Please design the upright member between the two spar caps of a drone wing. Both wings use it: 400 a year. In mm, x outboard from the aircraft's middle; it stands at y 80, along the span.

- The caps are carbon strips. Their inner faces are 33.5 apart at the root, 34.2 at x 435, 33.2 at x 820, 32.2 at x 960 and 30 at x 1045, where they end. The whole spar rises outboard at 0.7°.
- The root rib's face is at x 93.
- Ribs cross you and come down from above, each cut away in its lower half. Those at x 567, 705, 862 and 1029 are 3 thick. Two box ribs have walls 2 thick at x 304 and 346, and 2.4 thick at x 524.2 and 555.8.

Shear at 3 g is 165 N at the root, 132 N at x 304 and 115 N at x 435, and falls to nothing at the tip. The inside of the wing is dry.

The web keeps the caps apart and carries shear. A flat strip of 3 mm plywood, laser-cut, does both and bonds to carbon with epoxy. It runs from x 93.1 to 1045, with 0.1 mm to each cap for the adhesive.

Slots from the top edge to mid-height receive the ribs in half laps. They are 0.2 mm wider than a plywood rib and 0.3 mm wider than a box rib's wall. They lie open upward because the ribs come down from above.

In shear alone, these slots are the weakest places. At x 304 about 17 mm of height is left: 132/(3 × 17) = 2.6 MPa on average, which birch plywood bears easily.

Four long windows, 14 mm high, lie between the ribs and save about 9 g a web. At x 435, about 20 mm of height remains, and the shear stress is 2 MPa on average. But the strips above and below this window, each 10 mm high, also bend as they carry the shear past it: 115/2 × 43 = 2470 N mm where its straight edges end. With the carbon cap bonded on (130 GPa against the plywood's 10), that makes about 23 MPa at the window's edge, and the bending of the whole wing adds about 5. This is the weakest place of the web. Birch plywood bears some 32 MPa in compression along its face grain, and less across it, so the face grain must run along the web. The windows then hold at 3 g, with little to spare. They stay clear of every slot, so that the two weakenings never add up.

CAD program (FreeCAD, mm):

```python
"""Spar web, drawn lying flat: X runs outboard from the aircraft's middle, Y is the height in the aircraft, and the thickness lies evenly about Z = 0, which is the brief's y 80."""

import FreeCAD as App
import Part
from FreeCAD import Vector
from math import radians, tan

PLY = 3  # birch plywood of frames and ribs
SLOT = PLY + 0.2  # for a plywood tab or half lap
BOND = 0.1  # line of adhesive between flat faces: epoxy on wood and carbon, methacrylate on ASA
SKIN_BOND = 0.15  # and on a formed skin
SHELL_BOND = 0.18  # and between the trimmed edges of two shells
SINTERED_FIT = 0.3  # what a seat in sintered nylon is wider than what goes into it
SPAN = 2800
ROOT_X, ROOT_Z, ROOT_CHORD = 90, 153, 288  # Z at the leading edge
DIHEDRAL, NOSE_SWEEP, TAIL_SWEEP = 0.7, -1, -2.1
TAPER_X = (330, 450)  # the trailing edge turns into its sweep between these
INCIDENCE, WING_THICK, WING_CAMBER = 2.3, 0.125, 0.04
RAKE_X, RAKE_POWER = 820, 2.7  # where the leading edge starts to curve aft, and how late it bends
UPSWEEP_X, UPSWEEP_POWER = 1030, 3
TIP_Y, TIP_Z, TIP_CHORD = 240, 227, 13
WING_SKIN = 0.7
SPAR_Y, SPAR_END_X = 80, 1045
CAP_WIDTH, CAP_THICK = 10, 1  # pultruded carbon strip, bought straight and drawn as it lies on the web
WING_RIBS = {"Sleeve rib": 215, "Bay rib": 435, "Aileron inner rib": 567, "Servo inner rib": 705, "Servo outer rib": 862, "Aileron outer rib": 1029, "Tip rib": 1200}
WEB_WINDOWS = [(435, 100), (635, 70), (785, 90), (945, 90)]  # middle and length
SLEEVE_END_X = 549
JOINT_RIB = 3
BOOM_X = 540
BOOM_RIB_WIDTH = 34
BOOM_RIB_WALL = 2.4
NACELLE_X = 325
NACELLE_RIB_WIDTH = 44
NACELLE_RIB_WALL = 2


def patch(xs, ys, thickness):
    """A block between two values of each coordinate, evenly about Z = 0."""
    return Part.makeBox(xs[1] - xs[0], ys[1] - ys[0], thickness, Vector(xs[0], ys[0], -thickness / 2))


def window(length, width, thickness):
    """A block with round ends, evenly about Z = 0."""
    r = width / 2
    a = length / 2 - r
    z = -thickness / 2
    outline = Part.Wire([
        Part.LineSegment(Vector(-a, -r, z), Vector(a, -r, z)).toShape(),
        Part.Arc(Vector(a, -r, z), Vector(a + r, 0, z), Vector(a, r, z)).toShape(),
        Part.LineSegment(Vector(a, r, z), Vector(-a, r, z)).toShape(),
        Part.Arc(Vector(-a, r, z), Vector(-a - r, 0, z), Vector(-a, -r, z)).toShape(),
    ])
    return Part.Face(outline).extrude(Vector(0, 0, thickness))


def about(middle, size):
    return middle - size / 2, middle + size / 2


def wider(limits, by):
    return limits[0] - by, limits[1] + by


def flat_piece(face, thickness):
    """Sheet that lies evenly about Z = 0."""
    upper = face.extrude(Vector(0, 0, thickness / 2))
    lower = face.extrude(Vector(0, 0, -thickness / 2))
    return upper.fuse(lower).removeSplitter()


def half_thickness(u):
    """NACA four-digit thickness at the share u of the chord, for a section one unit thick."""
    return 5 * (0.2969 * u**0.5 - 0.126 * u - 0.3516 * u**2 + 0.2843 * u**3 - 0.1036 * u**4)


def wing_edges(x):
    """Leading edge Y, trailing edge Y and leading edge Z of the wing at x."""
    def straight(at):
        run, blend = at - ROOT_X, TAPER_X[1] - TAPER_X[0]
        taper = min(max(at - TAPER_X[0], 0), blend) ** 2 / (2 * blend) + max(at - TAPER_X[1], 0)
        return run * tan(radians(NOSE_SWEEP)), ROOT_CHORD + taper * tan(radians(TAIL_SWEEP)), ROOT_Z + run * tan(radians(DIHEDRAL))

    (nose, tail, z), tip = straight(x), straight(SPAN / 2)
    rake = max(0, (x - RAKE_X) / (SPAN / 2 - RAKE_X)) ** RAKE_POWER
    rise = max(0, (x - UPSWEEP_X) / (SPAN / 2 - UPSWEEP_X)) ** UPSWEEP_POWER
    return nose + (TIP_Y - tip[0]) * rake, tail + (TIP_Y + TIP_CHORD - tip[1]) * rise, z + (TIP_Z - tip[2]) * rise


def wing_point(x, u, side):
    """A point on the inside of the wing's upper (1) or lower (-1) skin."""
    nose, tail, z = wing_edges(x)
    chord = tail - nose - WING_SKIN
    camber = WING_CAMBER * 5.2 * u * (1 - u) * (1 - 0.5 * u)
    return Vector(x, nose + WING_SKIN + u * chord, z + side * SHELL_BOND / 2 + chord * (camber + side * WING_THICK * half_thickness(u) - u * tan(radians(INCIDENCE))))


def curve(points):
    spline = Part.BSplineCurve()
    spline.interpolate(Points=points, Parameters=[float(k) for k in range(len(points))])
    return spline.toShape()


def closed(first, second):
    """The wire round two curves that run the same way."""
    return Part.Wire([
        curve(first),
        Part.LineSegment(first[-1], second[-1]).toShape(),
        curve(second[::-1]),
        Part.LineSegment(second[0], first[0]).toShape(),
    ])


def skin_z(point, x, y, side):
    nose, tail = point(x, 0, side).y, point(x, 1, side).y
    return point(x, min(max((y - nose) / (tail - nose), 0), 1), side).z


def middle_z(point, x, y):
    return (skin_z(point, x, y, 1) + skin_z(point, x, y, -1)) / 2


BOOM_RIB_X, NACELLE_RIB_X = about(BOOM_X, BOOM_RIB_WIDTH), about(NACELLE_X, NACELLE_RIB_WIDTH)
BOOM_RIB_WALLS, NACELLE_RIB_WALLS = wider(BOOM_RIB_X, -BOOM_RIB_WALL / 2), wider(NACELLE_RIB_X, -NACELLE_RIB_WALL / 2)


def spar_z(x, side):
    """The outer face of a spar cap."""
    return side * (min(side * skin_z(wing_point, x, y, side) for y in about(SPAR_Y, CAP_WIDTH)) - SKIN_BOND)


def spar_line(side, depth):
    start = ROOT_X + JOINT_RIB + BOND
    return [Vector(x, spar_z(x, side) - side * depth, 0) for x in (start + (SPAR_END_X - start) * k / 20 for k in range(21))]


laps = [(x, SLOT) for x in WING_RIBS.values() if SLEEVE_END_X < x < SPAR_END_X]
laps += [(x, wall + SINTERED_FIT) for walls, wall in ((BOOM_RIB_WALLS, BOOM_RIB_WALL), (NACELLE_RIB_WALLS, NACELLE_RIB_WALL)) for x in walls]

web = flat_piece(Part.Face(closed(*(spar_line(side, CAP_THICK + BOND) for side in (1, -1)))), PLY)
cuts = []
for x, width in laps:
    cuts.append(patch(about(x, width), (middle_z(wing_point, x, SPAR_Y) - BOND, spar_z(x, 1) + 5), PLY))
for x, length in WEB_WINDOWS:
    opening = window(length, 14, PLY)
    opening.Placement = App.Placement(Vector(x, middle_z(wing_point, x, SPAR_Y), 0), App.Rotation(Vector(0, 0, 1), DIHEDRAL))
    cuts.append(opening)

result = web.cut(cuts)
Part.show(result)
```
